Needed: 300 a year of the member that holds a subsoiler's two inner hitch plates apart, just in front of its main beam. The plates' facing sides are 751 mm apart. The beam is 100 mm high and its front apex touches the member at mid-length. Each plate also carries a mast bar, bolted 132 mm ahead of the apex and 103 mm above the beam's underside. When a shank strikes a stone, the bars pull the plates toward each other with about 25 kN each. The machine stands outdoors.

The member is a strut, but the mast pulls outside its axis, so it bends both ways. A square tube suits that and gives the plates a flat, closed seat. I choose 70 × 70 × 5 mm S355 tube, sawn square to 751 mm, with its top level with the beam's.

Its axis then lies 35 mm ahead of the apex and 65 mm up, which puts the pull 97 mm ahead of it and 38 mm above. The stress is 25 kN × (97 + 38) mm/24,900 mm³ plus 25 kN/1,250 mm², about 155 MPa if the tube takes it all. Racking of the hitch plates adds to this at the corners and has to be proof-loaded.

The plates seal both ends, so a 6 mm hole in the underside at mid-length vents the tube during welding and drains it later.

The model, in CadQuery:

```python
"""Cross member. The origin is the tube's middle, 35 mm ahead of the beam's apex and 65 mm above its underside; x runs along the tube, z up."""

import cadquery as cq

VENT_D = 6
CROSS_W, CROSS_R = 70, 8
CROSS_WALL = 5
PLATE_T = 15
LOWER_SPAN = 825
BALL_W = 45
CLEVIS_GAP = 67
OUTER_X = LOWER_SPAN / 2 + BALL_W  # inner face of an outer hitch plate, where the ball of the tractor's lower link bears
INNER_X = OUTER_X - CLEVIS_GAP - PLATE_T

bore = (
    cq.Workplane("XY")
    .box(2 * INNER_X, CROSS_W - 2 * CROSS_WALL, CROSS_W - 2 * CROSS_WALL)
    .edges("|X")
    .fillet(CROSS_R - CROSS_WALL)
)
vent = cq.Workplane("XY").circle(VENT_D / 2).extrude(-CROSS_W)

result = (
    cq.Workplane("XY")
    .box(2 * INNER_X, CROSS_W, CROSS_W)
    .edges("|X")
    .fillet(CROSS_R)
    .cut(bore)
    .cut(vent)
)
```
